- Toothed coupling that climbs out of a starter pulley's hub to turn a flywheel, then sinks clear. Heights are from the hub's floor.
- Hub: 31.6 mm bore, with a 14 mm collar in the middle up to height 10.6 mm.
- Four lugs in the bore, 90° apart and 14° long, tips at 13.6 mm radius. They are 4 mm high at the bore, with 20° flanks, on a left-handed 50 mm lead. Their upper ends are centred at height 10.5 mm.
- Flywheel: four upright dogs, 4 mm wide, on a ring 22 to 32 mm across, from height 28.2 to 33.2 mm. Bite at least 3 mm; clear at rest.
- Drive: 6 N·m anticlockwise, seen from the flywheel. An engine that fires must throw it off.
- A friction washer at height 10.9 mm, 16.6 mm across with four 3.4 mm tabs out to 20.4 mm, holds it back. It needs more free turn than the lift takes.
- A 16.2 mm coil spring under that washer pushes it home.
- A fixed 20 mm washer at height 18 mm must keep it in.
- Straight-sliding tools only; 100,000 yearly.

Teeth and grooves on one small piece, at this volume, point to die casting. A380 is strong enough: 6 N·m at 13.5 mm radius is 111 N a tooth, or about 7.5 MPa on the flank. It is tumbled and left bare.

The cog is 26.7 mm tall, so it rests 1.5 mm under the dogs. Grooves allowing 36° of turn raise it 5 mm, for 3.5 mm of bite. They end in upright shoulders, which take the drive off the helix. Their splayed flanks let four straight slides draw.

The four teeth are 4.5 mm high. The driving flank is upright and the back slopes over 48°, so an overrunning flywheel pushes the cog down.

Inside, four 3.2 mm keys pass between the washer's tabs with 50° of free turn, more than the 36° of the lift. At full lift their tops stop 0.3 mm under the fixed washer, which overlaps them and keeps the cog in. A ledge in the foot, 1.2 mm above the floor, seats the return spring.

CAD program (FreeCAD, mm):

```python
"""Cog. The hub's floor, from which the brief counts heights, lies at z = 8.3 (GROOVE_Z); the flywheel is above."""

import FreeCAD as App
import Part
from FreeCAD import Vector
from math import cos, radians, sin, tan

ROOT_R = 0.5
POST_Z = 26.3
CASE_Z = 6
PULLEY_T = 1.7
BACK_Z = CASE_Z + 0.6
GROOVE_Z = BACK_Z + PULLEY_T
HUB_R = 18.2
GUIDE_R, GUIDE_Z = 15.8, 24.5  # the hub's narrower bore that guides the cog
COLLAR_R = 7
END_FLOAT = 0.3
LUGS, LUG_R, LUG_Z, LUG_H, LUG_ARC, FLANK = 4, 13.6, 18.8, 4, 14, 20
COG_R, COG_BORE_R, COG_DRAFT, COG_Z = 15.6, 11.4, 2, 35
TEETH, TOOTH_ANGLE, TOOTH_H, VALLEY_ARC, BACK_ARC = 4, 31, 4.5, 25, 48
VALLEY_R, TOOTH_EDGE_R = 6, 0.4
LIFT, LIFT_ARC, CAM_PLAY, CAM_PLAY_ARC = 5, 36, 0.25, 1  # left-hand helical grooves
LEAD = LIFT * 360 / LIFT_ARC
LUG_ANGLE = -22  # the grooves face along X and Y, as the die's slides do
KEYS, KEY_W, KEY_R, KEY_Z = 4, 3.2, 8.4, POST_Z - LIFT - END_FLOAT  # keys for the drag washer
LEDGE_R, LEDGE_Z = COLLAR_R + 0.3, GROOVE_Z + 1.2  # seat of the return spring

ORIGIN, AXIS = Vector(0, 0, 0), Vector(0, 0, 1)


def slope(angle):
    return tan(radians(angle))


def polar(r, angle, z=0):
    return Vector(r * cos(radians(angle)), r * sin(radians(angle)), z)


def outline(points):
    """A closed wire through (r, z) points at angle 0."""
    return Part.makePolygon([Vector(r, 0, z) for r, z in points + points[:1]])


def turned(points, start=0, arc=360):
    """An (r, z) outline revolved about the axis."""
    ring = Part.Face(outline(points)).revolve(ORIGIN, AXIS, arc)
    return ring.rotated(ORIGIN, AXIS, start)


def wound(points, start, end, lead):
    """An (r, z) outline, as it lies at angle 0, swept along a helix between two angles; a negative lead is left-handed."""
    low = start if lead > 0 else end
    path = Part.makeHelix(abs(lead), abs(lead) * (end - start) / 360, COG_R, 0, lead < 0)
    piece = Part.Wire(path.Edges).makePipeShell([outline(points)], True, True)
    return piece.rotated(ORIGIN, AXIS, low).translated(Vector(0, 0, lead * low / 360))


def thread_section(play):
    """Section of a lug, or with play of the groove that it runs in."""
    half = lambda r: LUG_H / 2 + play - (GUIDE_R - r) * slope(FLANK)
    inner, outer = LUG_R - 2 * play, GUIDE_R + 0.5
    return [(inner, LUG_Z - half(inner)), (outer, LUG_Z - half(outer)), (outer, LUG_Z + half(outer)), (inner, LUG_Z + half(inner))]


def cog_groove():
    """A helical groove that ends at an upright drive shoulder, where it opens to the cog's underside."""
    shoulder, floor_r = LIFT_ARC + LUG_ARC, LUG_R - CAM_PLAY
    opening = Part.makeBox(10, 8, LUG_Z - LIFT - GROOVE_Z, Vector(-5, 0, 0))
    opening = opening.rotated(ORIGIN, AXIS, -LUG_ANGLE - COG_DRAFT)
    opening = opening.translated(polar(floor_r, LIFT_ARC - CAM_PLAY_ARC, GROOVE_Z - 1))
    ring = turned([(floor_r, 0), (GUIDE_R, 0), (GUIDE_R, GUIDE_Z), (floor_r, GUIDE_Z)], -CAM_PLAY_ARC, shoulder + CAM_PLAY_ARC)
    return wound(thread_section(CAM_PLAY), -5, shoulder + 5, -LEAD).fuse(opening).common(ring)


valley, foot_r = COG_Z - TOOTH_H, COG_BORE_R - (COG_Z - LEDGE_Z) * slope(COG_DRAFT)
root = valley - TOOTH_H * VALLEY_ARC / BACK_ARC
gap_top = valley + 2 * TOOTH_H
gap_side = Part.makePolygon([
    Vector(0, 0, valley),
    Vector(0, 2 * COG_R, valley),
    Vector(0, 2 * COG_R, gap_top),
    Vector(0, -2 * TOOTH_H * slope(COG_DRAFT), gap_top),
    Vector(0, 0, valley),
])
gap = Part.Face(gap_side).extrude(Vector(2 * COG_R, 0, 0)).common(
    wound([(KEY_R, root), (HUB_R, root), (HUB_R, COG_Z + TOOTH_H), (KEY_R, COG_Z + TOOTH_H)],
          -5, VALLEY_ARC + BACK_ARC + 5, TOOTH_H * 360 / BACK_ARC)
)
for angle, radius in ((VALLEY_ARC, VALLEY_R), (0, ROOT_R)):
    point = polar(COG_BORE_R + 2, angle, valley)
    edge = min(gap.Edges, key=lambda e: e.CenterOfMass.distanceToPoint(point))
    gap = gap.makeFillet(radius, [edge])

cog = turned([(LEDGE_R + 0.1, GROOVE_Z), (COG_R - ROOT_R, GROOVE_Z), (COG_R, GROOVE_Z + ROOT_R), (COG_R, COG_Z), (COG_BORE_R, COG_Z),
              (foot_r, LEDGE_Z), (LEDGE_R, LEDGE_Z)])
foot = [e for e in cog.Edges if isinstance(e.Curve, Part.Circle) and abs(e.Curve.Radius - foot_r) < 1e-3]
cog = cog.makeFillet(ROOT_R, foot)
for i in range(TEETH):
    cog = cog.cut(gap.rotated(ORIGIN, AXIS, TOOTH_ANGLE + i * 360 / TEETH))
bore = max((f for f in cog.Faces if isinstance(f.Surface, Part.Cone)), key=lambda f: f.Area)
cog = cog.makeFillet(TOOTH_EDGE_R, [e for e in bore.Edges if valley - 1 < e.CenterOfMass.z < COG_Z + 1])

groove = cog_groove()
for i in range(LUGS):
    cog = cog.cut(groove.rotated(ORIGIN, AXIS, LUG_ANGLE + i * 360 / LUGS))

inset = (KEY_Z - LEDGE_Z) * slope(COG_DRAFT)
key = Part.makeWedge(
    KEY_R, LEDGE_Z, -KEY_W / 2, -KEY_W / 2 + inset, KEY_R + inset,
    KEY_R + 4, KEY_Z, KEY_W / 2, KEY_W / 2 - inset, KEY_R + 4 - inset,
).rotated(ORIGIN, Vector(1, 0, 0), 90)
keys = [key.rotated(ORIGIN, AXIS, i * 360 / KEYS) for i in range(KEYS)]

result = cog.multiFuse(keys)
Part.show(result)
```
